A robot's waist needs a fixed stop on its base that two buffers on the turning upper body can strike, one from each side, if the control fails. The stop stands in an iron boss: measured down from the boss's top face, a 20 mm reamed hole is 56 deep and goes on at 16 mm to a flat floor at 60, below which a 9 mm hole leads through 11 mm of iron and can be reached from underneath. The buffers are 25 mm across, with their centres 19 mm above the face; they push sideways with 13.5 kN at the drive's peak and up to 31 kN in a run-away, a lug sweeps past 32 mm above the face, and 200 are needed a year in an oily, dusty press shop.

The pin must stay straight at 31 kN, since the part that strikes it is meant to give first. The push acts at the buffers' centres, 19 mm above the boss, so the bending moment is 589 N m. On a 20 mm section (785 mm³) that is about 750 MPa. Mild steel would bend, so I turn the pin from hardened and tempered 42CrMo4, which yields at roughly 750 MPa in this size and stays tough. At 31 kN its skin thus just reaches yield, with nothing in hand. To fold over, the whole section must yield, which takes 1000 N m (750 MPa x 20³ / 6) or about 53 kN, so the part that strikes it still gives first.

It rises 26 mm above the face. That covers most of the buffer and leaves 6 under the passing lug. A 3 mm chamfer breaks the top edge.

The shank is 19.96, a slip fit in the reamed hole. Its last 5 mm is reduced to 15 in diameter, so the pin stands on the flat floor and not on the cone that the drill leaves at the end of the reamed part. An M8 thread, 17 deep in the lower end, takes a screw from below. Zinc plating keeps off rust.

The part in build123d (millimetres):

```python
"""Stop pin."""

import math
from collections import namedtuple
from build123d import *

LEAD_IN = 0.8
PLAY = 0.04
PITCH = {3: 0.5, 4: 0.7, 5: 0.8, 6: 1, 8: 1.25, 10: 1.5, 12: 1.75, 14: 2, 16: 2, 20: 2.5}
DRILL_POINT = 140


def along(place, z=0):
    return (place * Pos(0, 0, z)).position


def way_of(place):
    return Plane(place).z_dir


def facing(point, way):
    return Location(Plane(point, z_dir=way))


HERE = Location()
DRUM_HEIGHT = 147
STOP_PIN = 20
STOP_TOP = 173
STOP_CHAMFER = 3
STOP_SUNK = 60
STOP_NOSE = (15, 5)


def outline(corners):
    """A face from its corners (x, y), or (x, y, radius) where they are rounded."""
    with BuildSketch(mode=Mode.PRIVATE) as sketch:
        clockwise = sum(a[0] * b[1] - a[1] * b[0] for a, b in zip(corners, corners[1:] + corners[:1])) < 0
        Polygon(*[c[:2] for c in (corners[::-1] if clockwise else corners)], align=None)
        for x, y, radius in (c for c in corners if len(c) == 3):
            fillet(sketch.vertices().sort_by_distance((x, y, 0))[0], radius)
    return sketch.face()


def rod(d, z0, z1, place=HERE):
    return Solid.make_cylinder(d / 2, abs(z1 - z0), Plane((0, 0, min(z0, z1)))).moved(place)


def spun(corners, place=HERE):
    """A solid of revolution from the corners (r, z) or (r, z, radius) of its half section."""
    return Solid.revolve(outline(corners).moved(Rot(90, 0, 0)), 360, Axis.Z).moved(place)


def chamfered(corners):
    """Corners (r, z, chamfer) of a turned section, with the chamfers cut."""
    points = []
    for before, corner, after in zip(corners[-1:] + corners, corners, corners[1:] + corners[:1]):
        here = Vector(*corner[:2])
        cut = [here + (Vector(*other[:2]) - here).normalized() * corner[2] for other in (before, after)] if len(corner) == 3 else [here]
        points += [(round(p.X, 4), round(p.Y, 4)) for p in cut]
    return points


def revolve_section(corners):
    """Feature: a turned body from its half section."""
    with BuildSketch(Plane.XZ, mode=Mode.PRIVATE) as section:
        Polygon(*chamfered(corners), align=None)
    revolve(section.sketch, Axis.Z)


Holes = namedtuple("Holes", "kind mouths out d depth")


def pilot_depth(row):
    """How deep the drill's full diameter goes ahead of a tap or reamer."""
    return row.depth + (3 * PITCH[row.d] if row.kind == "tap" else 1.5)


def pilot_size(row):
    return round(row.d - PITCH[row.d], 2) if row.kind.startswith("tap") else round(row.d - 0.2, 1)


def hole_section(row):
    r, end = row.d / 2, -row.depth
    point = lambda radius, z: [(radius, z), (0, z - radius / math.tan(math.radians(DRILL_POINT / 2)))]
    if row.kind == "seat":
        return [(0, 0), (r + LEAD_IN, 0), (r, -LEAD_IN), (r, end), (0, end)]
    if row.kind in ("tap", "ream"):
        return [(0, 0), (r, 0), (r, end), (pilot_size(row) / 2, end), *point(pilot_size(row) / 2, -pilot_depth(row))]
    return [(0, 0), (r, 0), *(point(r, end) if row.kind == "drill" else [(r, end), (0, end)])]


def cut_holes(table):
    """Feature: all holes of a table."""
    for row in table:
        cutter = spun(hole_section(row))
        with Locations(*[facing(mouth, row.out) for mouth in row.mouths]):
            add(cutter, mode=Mode.SUBTRACT)


def coaxial(place, *steps):
    """Rows for a stepped bore into the z axis of a place; a step is (kind, diameter, z of its mouth, z of its floor)."""
    return [Holes(kind, [along(place, mouth)], way_of(place) * math.copysign(1, mouth - floor), d, abs(mouth - floor)) for kind, d, mouth, floor in steps]


def spigot(d, play=PLAY):
    return (d - play) / 2


STOP_SECTION = [(0, -STOP_SUNK), (STOP_NOSE[0] / 2, -STOP_SUNK, 0.5), (STOP_NOSE[0] / 2, STOP_NOSE[1] - STOP_SUNK), (spigot(STOP_PIN), STOP_NOSE[1] - STOP_SUNK, 1),
                (spigot(STOP_PIN), STOP_TOP - DRUM_HEIGHT, STOP_CHAMFER), (0, STOP_TOP - DRUM_HEIGHT)]
STOP_HOLES = coaxial(HERE, ("tap", 8, -STOP_SUNK, 17 - STOP_SUNK))
section = STOP_SECTION
grooves = ()
holes = STOP_HOLES

with BuildPart() as piece:
    revolve_section(section)
    for d, z0, z1 in grooves:
        add(rod(400, z0, z1).cut(rod(d, z0, z1)), mode=Mode.SUBTRACT)
    cut_holes(holes)

result = piece.part
```
